A 5 kg pan-tilt camera rides on four rubber mounts on the 2 mm sheet roof of a fire robot. Plates are wanted at both ends of the mounts: one on the roof and one under the camera. About the camera's axis, its base is 138 mm square with M8 holes in a 116 mm square. The mounts are 22 mm across, with an 18 mm M8 stud below that takes a 9 mm lock nut under the roof, and a 10 mm deep M8 thread above. The camera's screws reach 12 mm below its base. Its leads rise in the middle through a grommet 27 mm across. A 10 g knock acts about 140 mm up, out in the weather. 120 a year.

At 10 g the camera pushes sideways with 500 N, 140 mm up. That is 70 N m, or about 300 N up and down at each mount, too much to leave on small spots of thin roof. A 4 mm steel plate ties the four spots together.

Four millimetres also suit both screws. Below, plate, roof and nut take 15 of the stud's 18 mm. Above, the camera's screws still have 8 mm in the mount's 10 mm thread. So one piece serves both places.

It is cut by laser from S235, 138 mm square like the camera's base, with 12 mm corners. The 22 mm mounts just end at its edge. A 70 mm hole in the middle clears the grommet and the leads. The 9 mm holes let the M8 screws find their mounts. Tumbling breaks the edges, and powder coat keeps out rust.

The model, in CadQuery:

```python
"""Camera plate."""

import cadquery as cq

CLEAR = {3: 3.4, 4: 4.5, 5: 5.5, 6: 6.6, 8: 9, 10: 11, 12: 13}
CAMERA_PLATE = 138
CAMERA_PLATE_T = 4
CAMERA_BOLT = 58

result = (
    cq.Workplane("XY")
    .box(CAMERA_PLATE, CAMERA_PLATE, CAMERA_PLATE_T, centered=(True, True, False))
    .edges("|Z")
    .fillet(12)
    .faces(">Z")
    .workplane(origin=(0, 0, CAMERA_PLATE_T))
    .hole(70)
    .rarray(2 * CAMERA_BOLT, 2 * CAMERA_BOLT, 2, 2)
    .hole(CLEAR[8])
)
```
